Two of these fasten the fixed jaw of a pair of pliers into its handle for good. The jaw has nothing else to locate it, so there must be no play left.

Stack, from outside to outside: a 1.5 mm sheet cheek, the jaw's 5.3 mm tang, another 1.5 mm cheek, 8.3 mm in all. The holes are 6.2 mm through all three layers, which are already hardened. The worse-loaded of the two carries 6.5 kN across its axis, shared by both cheeks.

A grip sleeve passes close by afterwards and leaves 3 mm above each cheek. The jaw and handle are finished before this joint is made, so no heat. Damp air, oiled. 100,000 a year.

A screw or a plain pin would need clearance to go in, and that clearance would remain as play. A solid rivet goes in at 6.0 mm and swells to fill the 6.2 mm holes as it is set cold.

Set, it shears at two planes: 6500 / (2 × 30.2) = 108 MPa. On each cheek it presses with 3250 / (6.2 × 1.5) = 350 MPa.

The material is 23MnB4, cold headed and left unhardened, since it has to flow in the holes and form its second head.

Both heads are low domes, 8 mm across and 1.8 mm high, inside the 3 mm that the sleeve leaves. They overlap the hole's edge by 0.9 mm all round, which holds the cheeks against the tang.

CAD program (CadQuery, mm):

```python
"""Tang rivet."""

import cadquery as cq

SHEET = 1.5  # each cheek
GAP = 2.65
CHEEK = GAP + SHEET  # from the tang's middle plane to the outside of the cheeks
RIVET_HEAD, RIVET_DOME = 8, 1.8
RIVET_HOLE = 6.2
HEAD = [(0, CHEEK + RIVET_DOME), (RIVET_HEAD / 4, CHEEK + RIVET_DOME), (RIVET_HEAD / 2, CHEEK + 0.4), (RIVET_HEAD / 2, CHEEK)]
SET_HEAD = [(r, -z) for r, z in reversed(HEAD)]
TANG_RIVET = [*HEAD, (RIVET_HOLE / 2, CHEEK), (RIVET_HOLE / 2, -CHEEK), *SET_HEAD]  # it goes in at 6.0 mm, and swells to fill its holes when set

outline = (
    cq.Sketch()
    .polygon([*TANG_RIVET, TANG_RIVET[0]])
    # crowns of the domes
    .vertices()
    .filter(lambda v: abs(v.X - RIVET_HEAD / 4) < 0.01)
    .fillet(5.5)
    .reset()
    # rims of the heads
    .vertices()
    .filter(lambda v: v.X > RIVET_HEAD / 2 - 0.01 and abs(v.Y) > CHEEK + 0.1)
    .fillet(0.3)
    .reset()
)

result = cq.Workplane("XZ").placeSketch(outline).revolve(360, (0, 0, 0), (0, 1, 0))
```
